A robot base is open underneath so that its motor can be fitted from below. The opening needs a closing plate that never touches the table the base stands on.

From the turning axis (x forward) and the base's standing face:
- Recess: 7 mm deep, 193 mm in diameter, with a bay 153 mm wide toward the rear. The base ends at x = −131.
- Opening: radius 87, with a bay 130 wide to x = −119.
- Seal between plate and recess: 1 mm when squeezed.
- Ten M3 screws with heads 3 mm high: six at radius 90.5, at ±22.5°, ±67.5° and ±112.5°; two at (−104, ±69); two at (−125, ±30).
- The plate must press the seal evenly and be earthed through its screws.
- Oil and water lie beneath it. 400 a year.

Depth sets the thickness. The recess is 7 mm deep; the seal takes 1 and the screw heads 3, so a 2 mm plate keeps 1 mm between the heads and the table. Steel of that thickness is stiff enough to press the seal between ten screws and carries the earth connection.

The outline is a circle of 96 mm radius joined to a bay 151 mm wide. It clears the recess by 0.5 mm round the circle and 1 mm at each side of the bay, and ends flush with the base's rear. It covers the whole sealing land.

The plate has no bends or formed edges, so laser cutting makes the outline and the ten 3.4 mm holes in one operation. Tumbling breaks the edges. Powder coat protects the mild steel from water, with the screw seats left bare for the earth.

The part in CadQuery (millimetres):

```python
"""Bottom plate. Its sealing face is z = 0 and z points down; in the base that face lies 6 above the standing face."""

import math
import cadquery as cq

BOX_BACK = -131
BOX_HALF = 76
CLEAR = {3: 3.4, 4: 4.5, 5: 5.5, 6: 6.6, 8: 9}
FLOOR_R, FLOOR_THICK = 96, 2
FLOOR_SCREWS = [(x, k * y) for x, y in [(90.5 * math.cos(a), 90.5 * math.sin(a)) for a in map(math.radians, (22.5, 67.5, 112.5))] + [(-104, 69), (-125, 30)] for k in (1, -1)]


def floor_plate(r, back, half, thick):
    """The plate: a circle, and the bay behind it."""
    bay = (
        cq.Workplane("XY", origin=(back, 0, 0))
        .box(80, 2 * half, thick, centered=(False, True, False))
        .edges("|Z")
        .fillet(6)
    )
    return cq.Workplane("XY").circle(r).extrude(thick).union(bay)


result = (
    floor_plate(FLOOR_R, BOX_BACK, BOX_HALF - 0.5, FLOOR_THICK)
    .pushPoints(FLOOR_SCREWS)
    .circle(CLEAR[3] / 2)
    .cutBlind(FLOOR_THICK)
)
```
